A toy drone makes 800,000 of these spindles a year; each joins a gear to a propeller hub and spins at up to 19,900 rpm. Heights are from the gear's lower face: two flanged bronze bushes with 1.54 mm bores have their inner faces at ±3.35 mm and their outer ends at ±4.75 mm, the gear has a 1.46 mm bore and fills 0 to 3.25 mm, and the hub, with a 1.26 mm bore, sits from 4.95 to 9.3 mm and is pressed on last, after the upper bush is in place. The spindle carries 5.2 mN m when the propeller is blocked and 0.27 N of lift, must keep the lower bush from working inward, and has 4 mm of width free between the bushes, as the motor's shaft ends 2 mm from the spindle's axis.

The order of assembly settles the shape: everything above the gear must pass through the upper bush, so the spindle only steps down toward the top. It is 1.5 mm through the gear and both bushes, then 1.3 mm for the hub, with a small shoulder at 4.95 mm that stops the hub. At 1.3 mm a blocked propeller twists it to 16 x 5.2/(π x 1.3³) = 12 N/mm², which is little for steel.

Below the gear a 2 mm collar runs from 0 down to -3.25 mm. It carries the gear's foot and stands 0.1 mm from the lower bush's flange, so that bush cannot creep in.

At this volume I have it cold headed from 2 mm wire. The collar is the untouched wire, and both ends are extruded down from it, so little metal is cut away. The press seats are then knurled, the journals ground and the whole nickel plated.

The model, in FreeCAD:

```python
"""Rotor shaft."""

import FreeCAD as App
import Part
from FreeCAD import Vector

POD_ROOM = 3.65
SHAFT_D, SHAFT_FOOT, SHAFT_TOP, COLLAR_D, HUB_SEAT_D = 1.5, -4.9, 9.3, 2, 1.3
FLANGE_T = 0.3
END_PLAY = 0.1
HUB_Z = 4.95


def turned(profile):
    """A profile of (radius, z) revolved about z."""
    points = [Vector(r, 0, z) for r, z in profile]
    face = Part.Face(Part.makePolygon(points + points[:1]))
    return face.revolve(Vector(0, 0, 0), Vector(0, 0, 1), 360)


def shaft_profile():
    """The collar carries the crown gear and keeps the lower bush in; the hub's seat passes through the upper bush."""
    r, seat, collar = SHAFT_D / 2, HUB_SEAT_D / 2, FLANGE_T + END_PLAY - POD_ROOM
    return [(0, SHAFT_FOOT), (r - 0.2, SHAFT_FOOT), (r, SHAFT_FOOT + 0.3), (r, collar), (COLLAR_D / 2, collar), (COLLAR_D / 2, 0), (r, 0), (r, HUB_Z), (seat, HUB_Z),
            (seat, SHAFT_TOP - 0.3), (seat - 0.2, SHAFT_TOP), (0, SHAFT_TOP)]


shaft = turned(shaft_profile())

result = shaft
Part.show(result)
```
